A mower's track frame is a steel channel, open downward, 128 mm wide inside, with 4 mm radii in its inner corners. Three pairs of wheels of 58 mm radius turn between its cheeks, on axles 127.5 mm long that are bolted from both sides; their axes lie 82 mm below the inside of the channel's top. Side pushes on the track, up to about 950 N in a rut, twist the channel, and welding pulls its cheeks together. Design the part that stiffens it and holds its width. The channel's top is unbroken for 468 mm of its length. Mud and water reach everything, and the frame is powder coated after welding. We need 1,000 a year.

The space is thin: the wheels' tops run 24 mm below the channel's top. A flat floor with its underside 16 mm down closes the channel to a shallow box and leaves 8 mm over the wheels.

It is laser cut from 2 mm S235 and folded at both ends. The floor is 128 mm wide, the channel's own inside width, so it acts as the gauge between the cheeks during welding and the 127.5 mm axles still go in. A lip at each end stands up against the channel's top, which sets the height without a jig and closes most of the box's ends. The lips are only 118 mm wide, so that they miss the radii in the corners. That leaves a slot 5 mm wide at each side of a lip. The slots drain the box, but they also let mud and water in, and little powder gets past them, so the inside must be sprayed with cavity wax after coating. Over the lips the piece is 450 mm long and fits within the unbroken 468 mm.

The model, in build123d:

```python
"""Channel floor. A lip at each end stands against the channel's top.

X runs across from the channel's middle, Y along it and Z up from the ground: the inside of the channel's top is at z = 170, and the top is unbroken from y = -160 to 308.
"""

from build123d import *

PLATE_T = 4  # the channel's thickness
CHANNEL_W = 136
CHANNEL_TOP = 174
FLOOR_T, FLOOR_LOW, FLOOR_YS = 2, 154, (-150, 300)  # a floor above the rollers closes each channel to a box, and sets its width for welding


def outline(points, plane=Plane.XY):
    """A polygon through (u, v), or (u, v, radius) for a round corner."""
    with BuildSketch(plane) as sketch:
        Polygon(*[p[:2] for p in points], align=None)
        for u, v, radius in [p for p in points if len(p) > 2]:
            fillet(sketch.vertices().sort_by_distance((u, v, 0))[0], radius)
    return sketch.sketch


def bent(points, t, r, plane):
    """The section of a sheet: one face runs through points, the metal lies to its left, and r is the inside radius."""
    ways = [(Vector(b) - Vector(a)).normalized() for a, b in zip(points, points[1:])]
    face, back = [], []
    for k, p in enumerate(points):
        a, b = ways[max(k - 1, 0)], ways[min(k, len(ways) - 1)]
        q = Vector(p) + Vector(-a.Y - b.Y, a.X + b.X) * (t / (1 + a.dot(b)))
        radii = ((), ()) if a is b else ((r + t,), (r,)) if a.cross(b).Z > 0 else ((r,), (r + t,))
        face.append((*p, *radii[0]))
        back.append((q.X, q.Y, *radii[1]))
    return outline(face + back[::-1], plane)


def block(x, y, z, r=0, edge=0):
    """A box between the limits x, y and z, with upright corners of radius r and a top edge of radius edge."""
    with BuildPart() as part:
        extrude(outline([(u, v, r)[: 3 if r else 2] for u, v in ((x[0], y[0]), (x[1], y[0]), (x[1], y[1]), (x[0], y[1]))], Plane.XY.offset(z[0])), z[1] - z[0])
        if edge:
            fillet(part.edges().group_by(Axis.Z)[-1], edge)
    return part.part


(front, rear), top, w, bend = FLOOR_YS, CHANNEL_TOP - PLATE_T, CHANNEL_W / 2 - PLATE_T, 2 * FLOOR_T + 1
with BuildPart() as part:
    extrude(bent([(front, top), (front, FLOOR_LOW), (rear, FLOOR_LOW), (rear, top)], FLOOR_T, FLOOR_T, Plane.YZ), w - PLATE_T - 1, both=True)
    add(block((-w, w), (front + bend, rear - bend), (FLOOR_LOW, FLOOR_LOW + FLOOR_T)))

result = part.part
```
